- Main frame of a right-angle geared drive. Datum: the point where the level input axis (x) meets the upright output axis (z).
- On top, at z = 7: a 62 mm square housing with a 55 mm bore, a 1.5 mm O-ring round it and four M4 threads on a 66 mm circle.
- On z: a 22 × 7 bearing from z = −27.5 to −20.5. Two bevel gears, lowered in from above, stay within 23.5 mm of this axis.
- On x: two 28 × 8 bearings with a spacer, x = 35 to 54, a 0.5 shim at each end; a 12 mm shaft with a 10 mm end, whose key stands 6.2 from the axis; a 41 mm carrier turning from x = 61.
- At x = 66: a 62 mm square housing, four M4 screws on a 70 mm circle reaching in 8.5, and a 50.06 mm ring gear reaching in 3, with a 1.5 mm O-ring round it in that housing's face.
- Peak 7.2 N m on the input shaft.
- Oil-filled for life, any position, IP65.
- 400 a year.

The two bearing axes must cross truly, so one block of 6061 carries both. It is milled, since 400 a year don't pay for a die.

A 48 mm bore from above takes both gears, and a 54.96 mm spigot round it centres the upper housing. Four M4 screws come up from below, their heads sunk to leave 14 mm clamped.

The input bearings sit in a 28 mm bore from the motor's side, with a clip groove behind them. Between this bore and the gear room a 13 mm hole passes the keyed shaft. Its centre lies 0.3 low, which leaves 0.8 mm under the O-ring's face. So the shaft goes in with its key down, where the key clears the hole by 0.4 mm; key up, it would catch.

Those bearings would block the oil, so a 5 mm gallery runs beneath them. An M6 filling hole opens on top.

Behind the upper housing the block rises to its full 62 mm, and the front corners of that solid wall slant back from x = 31.5 to 43. The nose is cut off at 15 mm.

CAD program (build123d, mm):

```python
"""Angle housing. Its underside lies on z = 0, so the brief's datum is at z = 31 here."""

import math
from functools import cache
from build123d import *

SLIP = 0.04  # play of a pilot, off the shaft
TIGHT = 0.03
PUSH = 0.02  # play of the ring gear in its seat
LEAD = 0.3  # lead-in chamfer
PITCH = {3: 0.5, 4: 0.7, 5: 0.8, 6: 1}
CLEAR = {3: 3.4, 4: 4.5}
HEAD_ROOM = {3: 6, 4: 7.5}
SHIM_T = 0.5  # each shim is picked at assembly, in steps of 0.02 about this size
FRAME = 62
AXIS_Z = FRAME / 2
EDGE = 3  # chamfer along the housing's edges
SPLIT_Z = 38
GOLD_X = 66
DRIVEN_BACK = 20
MAIN_BEARING = (35, 55, 10)
FOOT_BEARING = (8, 22, 7)
BEVEL_BEARING = (12, 28, 8)
BEVEL_CLIP = (29.4, 1.2, 24.6)
CLIP_PLAY = 0.1
MOUNT_CIRCLE = 70
FOOT_CIRCLE = 66
SPIGOT_D, SPIGOT_TOP, SPIGOT_FLAT_X, SPIGOT_CORNER_R = MAIN_BEARING[1], SPLIT_Z + 3.5, 25, 3
NOSE, NOSE_CORNER_D = 15, 80
WALL_X, WEB_X, WEB_Y, WEB_R = 31.5, 43, 21.5, 8
BEVEL_ROOM_D, FLOOR_Z, BEARING_RELIEF_D = 48, 2.5, 16
SHAFT_WAY_D, SHAFT_WAY_Z = 13, AXIS_Z - 0.3  # passes the bevel shaft with its key, and leaves a wall under the O-ring
FOOT_BEARING_Z = AXIS_Z - DRIVEN_BACK - SHIM_T - FOOT_BEARING[2]
FOOT_SCREW_Z = 24
FRONT_BEARING_X, SPACER_L = 35, 3
REAR_BEARING_X = FRONT_BEARING_X + BEVEL_BEARING[2] + SPACER_L
CARRIER_X = REAR_BEARING_X + BEVEL_BEARING[2]
CARRIER_ROOM_D, CARRIER_ROOM_X = 44, CARRIER_X + 3.5
OIL_PLUG, OIL_AT, OIL_TAP, OIL_WAY = 6, (59.5, 12), 8, 16  # the gearhead is filled for life through this hole, then plugged
GALLERY_D, GALLERY_Z, GALLERY_L = 5, 12.5, 36  # lets the oil pass under the bevel shaft's bearings
CASE_TAP = 10  # depth of the housings' M4 threads
OUTER_SPACER_BORE = 24
BEVEL_CLIP_X = CARRIER_X + SHIM_T  # the shim before the bearings sets the mesh, the one behind them takes up the rest
RING_SEAT_D = 50
RING_X = GOLD_X - 3
RING_D = RING_SEAT_D + 2 * TIGHT
UP = (Align.CENTER, Align.CENTER, Align.MIN)
DOWN = (Align.CENTER, Align.CENTER, Align.MAX)


def polar(r, angle):
    return r * math.cos(math.radians(angle)), r * math.sin(math.radians(angle))


def corners(circle):
    return [polar(circle / 2, 45 + 90 * k) for k in range(4)]


def contour(start, rows, bore=False):
    """(radius, height over start) along a shaft or a bore, from rows of (diameter, where it ends[, chamfer of its open edges, or of each])."""
    way, points, z0 = -1 if bore else 1, [], 0
    for k, (d, end, *own) in enumerate(rows):
        z1, ends = end - start, []
        for other, size in zip((k - 1, k + 1), (own or [LEAD]) * 2):
            step = way * (d - rows[other][0]) / 2 if 0 <= other < len(rows) else math.inf
            ends.append(min(size, step / 2) if d and step > 0.25 else 0)
        points += [(d / 2 - way * ends[0], z0)] * bool(ends[0]) + [(d / 2, z0 + ends[0]), (d / 2, z1 - ends[1])] + [(d / 2 - way * ends[1], z1)] * bool(ends[1])
        z0 = z1
    return points


def half_section(outside, inside=None):
    with BuildSketch(Plane.XZ) as section:
        Polygon(*outside, *(inside or [(0, outside[0][1]), (0, outside[-1][1])])[::-1], align=None)
    return section.sketch


@cache
def blind_hole(d, depth, core, core_depth):
    """Down from z = 0: a tapped or reamed length, then the drill's own, ending in its point."""
    with BuildPart() as hole:
        Cylinder(d / 2, depth, align=DOWN)
        Cylinder(core / 2, core_depth, align=DOWN)
        with Locations((0, 0, -core_depth)):
            Cone(0, core / 2, core / 2 * math.tan(math.radians(20)), align=DOWN)
    return hole.part


def tapped(size, depth):
    return blind_hole(size, depth, size - PITCH[size], depth + 2 * PITCH[size])


def chamfered_square():
    with BuildSketch() as square:
        Rectangle(FRAME, FRAME)
        chamfer(square.vertices(), EDGE)
    return square.sketch


def rounded_outline(points):
    """A polygon from (x, y, corner radius)."""
    with BuildSketch() as outline:
        Polygon(*[p[:2] for p in points], align=None)
        for x, y, r in points:
            if r > 0:
                fillet(outline.vertices().sort_by_distance((x, y, 0))[0], r)
    return outline.sketch


def step_outline():
    """The angle housing's low end in plan: all that lies before the wall and its slanting corners."""
    out = FRAME / 2 + 2
    run = WEB_X + (WEB_X - WALL_X) * 2 / (FRAME / 2 - WEB_Y)
    return rounded_outline([(-out, -out, 0), (run, -out, 0), (WALL_X, -WEB_Y, WEB_R), (WALL_X, WEB_Y, WEB_R), (run, out, 0), (-out, out, 0)])


def angle_outline():
    with BuildSketch() as plan:
        Rectangle(FRAME, FRAME)
        Circle(NOSE_CORNER_D / 2, mode=Mode.INTERSECT)
        Rectangle(GOLD_X, FRAME, align=(Align.MIN, Align.CENTER))
    return plan.sketch


def spigot_outline():
    with BuildSketch() as plan:
        Circle((SPIGOT_D - SLIP) / 2)
        with Locations((SPIGOT_FLAT_X, 0)):
            Rectangle(SPIGOT_D, SPIGOT_D, align=(Align.MIN, Align.CENTER), mode=Mode.SUBTRACT)
        fillet(plan.vertices().group_by(Axis.X)[-1], SPIGOT_CORNER_R)
    return plan.sketch


UPRIGHT_BORE = contour(0, [(0, FLOOR_Z), (BEARING_RELIEF_D, FOOT_BEARING_Z, 0), (FOOT_BEARING[1], FOOT_BEARING_Z + FOOT_BEARING[2]),
                           (BEVEL_ROOM_D, SPIGOT_TOP, 0)], bore=True)[2:]
LEVEL_BORE = contour(0, [(0, FRONT_BEARING_X - 1.5), (OUTER_SPACER_BORE - 2, FRONT_BEARING_X - SHIM_T, 0), (BEVEL_BEARING[1], BEVEL_CLIP_X - CLIP_PLAY, 0),
                         (BEVEL_CLIP[0], BEVEL_CLIP_X + BEVEL_CLIP[1]), (BEVEL_BEARING[1], CARRIER_ROOM_X, 0, LEAD), (CARRIER_ROOM_D, RING_X - 0.2, 0),
                         (RING_D + PUSH, GOLD_X)], bore=True)[2:]


def level(x, turn=0):
    """On the motor's axis: the piece's z points to +x, its x to +y."""
    return Plane((x, 0, AXIS_Z), x_dir=(0, 1, 0), z_dir=(1, 0, 0)).location * Rot(0, 0, turn)


half = FRAME / 2
with BuildPart() as corner_cones:
    with Locations((0, 0, SPLIT_Z)):
        Box(half + 1, FRAME + 2, EDGE, align=(Align.MAX, Align.CENTER, Align.MAX))
        Cone(NOSE_CORNER_D / 2, NOSE_CORNER_D / 2 - EDGE, EDGE, align=DOWN, mode=Mode.SUBTRACT)
with BuildPart() as bevel_bore:
    revolve(half_section(LEVEL_BORE), Axis.Z)
with BuildPart() as housing:
    extrude(angle_outline(), FRAME)
    extrude(level(-half) * chamfered_square(), half + GOLD_X, dir=(1, 0, 0), mode=Mode.INTERSECT)
    extrude(Pos(0, 0, SPLIT_Z) * step_outline(), FRAME, dir=(0, 0, 1), mode=Mode.SUBTRACT)
    add(corner_cones.part, mode=Mode.SUBTRACT)
    with BuildSketch(Plane.XZ):
        Polygon((-half - 1, NOSE + 1), (-half - 1, -1), (NOSE - half + 1, -1), align=None)
    extrude(amount=FRAME, both=True, mode=Mode.SUBTRACT)
    extrude(Pos(0, 0, SPLIT_Z) * spigot_outline(), SPIGOT_TOP - SPLIT_Z, dir=(0, 0, 1))
    chamfer(housing.edges().filter_by_position(Axis.Z, SPIGOT_TOP, SPIGOT_TOP), 0.5)
    revolve(half_section(UPRIGHT_BORE), Axis.Z, mode=Mode.SUBTRACT)
    with Locations(level(0)):
        add(bevel_bore.part, mode=Mode.SUBTRACT)
        with Locations((0, SHAFT_WAY_Z - AXIS_Z)):
            Cylinder(SHAFT_WAY_D / 2, FRONT_BEARING_X, align=UP, mode=Mode.SUBTRACT)
    with Locations(corners(FOOT_CIRCLE)):
        Cylinder(CLEAR[4] / 2, SPLIT_Z, align=UP, mode=Mode.SUBTRACT)
        Cylinder(HEAD_ROOM[4] / 2, FOOT_SCREW_Z, align=UP, mode=Mode.SUBTRACT)
    with Locations([level(GOLD_X) * Pos(p) for p in corners(MOUNT_CIRCLE)]):
        add(tapped(4, CASE_TAP), mode=Mode.SUBTRACT)
    with Locations((*OIL_AT, FRAME)):
        add(blind_hole(OIL_PLUG, OIL_TAP, OIL_PLUG - PITCH[OIL_PLUG], OIL_WAY), mode=Mode.SUBTRACT)
    with Locations(level(CARRIER_ROOM_X) * Pos(0, GALLERY_Z - AXIS_Z)):
        add(blind_hole(GALLERY_D, GALLERY_L, GALLERY_D, GALLERY_L), mode=Mode.SUBTRACT)

result = housing.part
```
